A pool cleaner lifts leaves and grit through a short tube, made of two sides that join on its middle plane; one side is wanted here. The tube stands upright in an oval socket, 59.2 mm fore and aft by 93.2 mm across and 5 mm deep. Its upper mouth is centred 37 mm behind and 108 mm above the foot's centre, and faces 38° rearward of straight up, where a foam ring seals it to an oval duct of 55 x 89 mm. No step may catch leaves. One post with a pilot for a 4.2 mm screw stands 53 mm to the left of the foot's centre, its top 12 mm above the foot. The tube must lift out for service. Forty thousand sides a year, in chlorinated water at almost no pressure.

If both sides are the same piece, one tool makes the whole tube. That works when the bend is symmetrical end to end, so I use a single arc: an upright start, 38° of turn and 108 mm of rise give a radius of 108 / sin 38° = 175 mm, and this also gives the 37 mm offset. The inside is the duct's own oval, 55 x 89 mm, all the way. A 2 mm wall makes the foot 59 x 93 mm, a slip fit in the socket. Injection-moulded ABS welds well, and the half opens straight off its core at the weld face.

An ear low on the side reaches over the post, with a 4.6 mm slot open at its end for the screw. Since the pieces are alike, each has an ear; only the left one is used. With one screw out, the tube lifts from its socket.

The part in CadQuery (millimetres):

```python
"""Vacuum tube half. The tube stands in an oval socket, held by one screw through the left half's ear, and comes out for service.
Drawn about the centre of the bend, which the x axis halves, with the ear near the upper end; to stand as the left half it is turned 180 degrees about x, then 19 about y"""

import cadquery as cq

THIN = 2.0  # the tube's wall
OVAL = (27.5, 44.5)
TUBE_R = 175
TUBE_ANGLE = 38
TUBE_EAR_Y, TUBE_EAR_Z, TUBE_EAR = 53, 12, 2.6  # the ear for its screw, above its foot


def elbow(radius, angle):
    """Half of a bent oval tube about y, symmetric about x, so that two make the whole."""
    section = (
        cq.Sketch()
        .push([(-radius, 0)])
        .ellipse(OVAL[1] + THIN, OVAL[0] + THIN, 90)
        .ellipse(OVAL[1], OVAL[0], 90, mode="s")
        .push([(-radius, 30)])
        .rect(120, 60, mode="i")
    )
    return (
        cq.Workplane("XY")
        .placeSketch(section)
        .revolve(angle, (0, 0, 0), (0, 1, 0))
        .rotate((0, 0, 0), (0, 1, 0), -angle / 2)
    )


y = TUBE_EAR_Y
foot = OVAL[1] + 0.2
thick = TUBE_EAR + 0.18
slot = (
    cq.Workplane("XY", origin=(0, 0, -5))
    .polyline([(-2.3, y - 2.3), (2.3, y - 2.3), (2.45, y + 7), (-2.45, y + 7)])
    .close()
    .extrude(6)
    .edges("|Z")
    .edges("<Y")
    .fillet(2.2)
)
ear = (
    cq.Workplane("ZX", origin=(0, foot, -TUBE_EAR / 2))
    .rect(thick, 11)
    .workplane(offset=y + 6 - foot)
    .rect(thick - 2 * 0.15, 11 - 2 * 0.15)
    .loft(ruled=True)
    .cut(slot)
    .translate((-TUBE_R, 0, -TUBE_EAR_Z))
    .rotate((0, 0, 0), (0, 1, 0), TUBE_ANGLE / 2)
)
half = elbow(TUBE_R, TUBE_ANGLE).union(ear)

result = half
```
